A latch lever needs its permanent pivot pin. Measure along the pin's axis from the middle of the latch.

The lever has two cheeks, 0.91 mm thick, with outer faces at ±7.71 mm. The hole in the first cheek is 3.2 mm, in the second 2.3 mm. Between them stand the two ears of a fixed mount, 13 mm over their outer faces, with 3.2 mm holes. The lever swings through 142° by hand, several thousand times, and must never bind on the ears, however hard the pin is fixed.

The pin carries up to 300 N across its axis, shared by both sides. It goes in from the first cheek's side. A wire passes outside each end, with 22 mm between the two wires. Expect daily dishwashing. We use 200,000 a year.

The danger is that fixing the pin squeezes the cheeks onto the ears. A shoulder prevents it: the 3.0 mm shank is 14.5 mm long and ends against the inner face of the second cheek. Only a 2.2 mm tail goes on through the 2.3 mm hole. The tail is upset to 3.4 mm across and 0.8 mm high, so the setting force clamps that cheek against the shoulder and runs on down the shank to the head. The shank must bear it. A straight press would need about 9 kN (9.1 mm² of upset at some 1,000 MPa), which is 1,300 MPa on the shank's 7.1 mm²: the shank would shorten, swell in the ears and bind. So the tail is formed by orbital riveting, at a fraction of that force, with the head on an anvil. The ears then keep their 0.3 mm a side.

The shank has 0.2 mm of play in the ears and the first cheek. Strength is ample: half of 300 N on the tail's 3.8 mm² is 39 MPa. Plain 304 wire is therefore enough, and it resists the dishwasher.

At this volume the pin is cold headed. The low domed head, 5.4 mm across and 1.3 mm high, keeps the pin to 17.5 mm overall, inside the wires. A 0.3 mm chamfer finishes the tail.

The model, in FreeCAD:

```python
"""Pivot rivet. Shoulder rivet, its head below z = 0; without upset, as it is headed.

z = 0 is the first cheek's outer face, 7.71 mm from the middle of the latch; z runs toward the second cheek.
"""

import math

import FreeCAD as App
import Part
from FreeCAD import Vector

STRIP = 0.91
ROOM = 0.3
BASE_W = 13
RIVET_D, HEAD_D, HEAD_H, HEAD_RIM = 3, 5.4, 1.3, 0.4
TAIL_D, TAIL_LEAD, UPSET_D, UPSET_H = 2.2, 0.3, 3.4, 0.8  # the rivet's tail, upset over the far cheek, which lies on its shoulder
LEVER_W = BASE_W + 2 * (ROOM + STRIP)
upset = True

dome_h = HEAD_H - HEAD_RIM
dome_r = ((HEAD_D / 2) ** 2 + dome_h**2) / (2 * dome_h)
half = math.atan2(dome_h, HEAD_D / 2)  # half the angle of the dome's arc

bottom = Vector(0, 0, -HEAD_H)
rim = Vector(HEAD_D / 2, 0, -HEAD_RIM)
dome = Part.Arc(
    bottom,
    Vector(dome_r * math.sin(half), 0, -HEAD_H + dome_r * (1 - math.cos(half))),
    rim,
).toShape()
sides = Part.makePolygon([rim, Vector(HEAD_D / 2, 0, 0), Vector(0, 0, 0), bottom])
profile = Part.Face(Part.Wire([dome] + sides.Edges))
rivet = profile.revolve(Vector(0, 0, 0), Vector(0, 0, 1), 360)

end = (UPSET_D, UPSET_H) if upset else (TAIL_D, UPSET_H * (UPSET_D / TAIL_D) ** 2)
z = 0
for d, length in ((RIVET_D, LEVER_W - STRIP), (TAIL_D, STRIP), end):
    rivet = rivet.fuse(Part.makeCylinder(d / 2, length, Vector(0, 0, z)))
    z += length

top = max(rivet.Faces, key=lambda f: f.CenterOfMass.z)
result = rivet.makeChamfer(TAIL_LEAD, top.Edges)
Part.show(result)
```
